Turning at 4,500 rpm close above the soil, this part carries the two swinging blades of a small mower. A hub sits on its upper face, with a 30 mm pilot that enters it and a 56 mm flange, 5 mm thick, with six 3.4 mm holes on a 47 mm circle. The blades hang under it on shoulder bolts 40 mm either side of the axis, and their corners reach 38.6 mm from the bolts' middles. The bolts' M6 ends pass up through it to nuts 10 mm across flats. The blades must be able to turn right round, only 0.3 mm below its lower face. Each pulls outward with 190 N, and the motor gives 0.9 N m at most. A guard wall stands 88.5 mm from the axis. Wet plants and stones are normal, and 20 are needed a year.

The blades sweep under four of the hub's six screws with 0.3 mm to spare, so no nut or screw head may stand there. The hub is therefore screwed on from above, into threads in the disc itself. M3 has a pitch of 0.5 mm, so 3 mm of plate gives six turns. An M3 x 8 screw through the 5 mm flange ends flush at its nominal length. It may be 0.29 mm longer, though, which takes up nearly the whole gap, so any tip that stands out below the disc must be filed flush before the blades go on.

A plain round shape balances itself. At 100 mm across, it leaves 6.7 mm of metal outside each 6.6 mm bolt hole. The blade's pull shears two strips there: 190 / (2 x 6.7 x 3) = 4.7 MPa. That leaves plenty for the blow of a stone.

I choose 304 because wet sap and soil would soon rust plain steel. The outline, the bolt holes and the 30.2 mm centre are laser cut. The six small holes are drilled and tapped, and tumbling breaks the edges.

CAD program (CadQuery, mm):

```python
"""Blade disc."""

import cadquery as cq

CLEAR = {3: 3.4, 4: 4.5, 5: 5.5, 6: 6.6, 8: 9}  # ISO 273 clearance holes
HUB_PILOT_D = 30
HUB_PCD = 47
CARRIER_D, CARRIER_T, BLADE_PIVOT = 100, 3, 40  # the blades swing right round clear of each other

disc = (
    cq.Workplane("XY")
    .circle(CARRIER_D / 2)
    .circle((HUB_PILOT_D + 0.2) / 2)
    .extrude(CARRIER_T)
)
disc_bolts = (
    cq.Workplane("XY")
    .polarArray(HUB_PCD / 2, 30, 360, 6)
    .circle(3 / 2)
    .extrude(CARRIER_T)
)
blade_pivots = (
    cq.Workplane("XY")
    .pushPoints([(BLADE_PIVOT, 0), (-BLADE_PIVOT, 0)])
    .circle(CLEAR[6] / 2)
    .extrude(CARRIER_T)
)

result = disc.cut(disc_bolts).cut(blade_pivots)
```
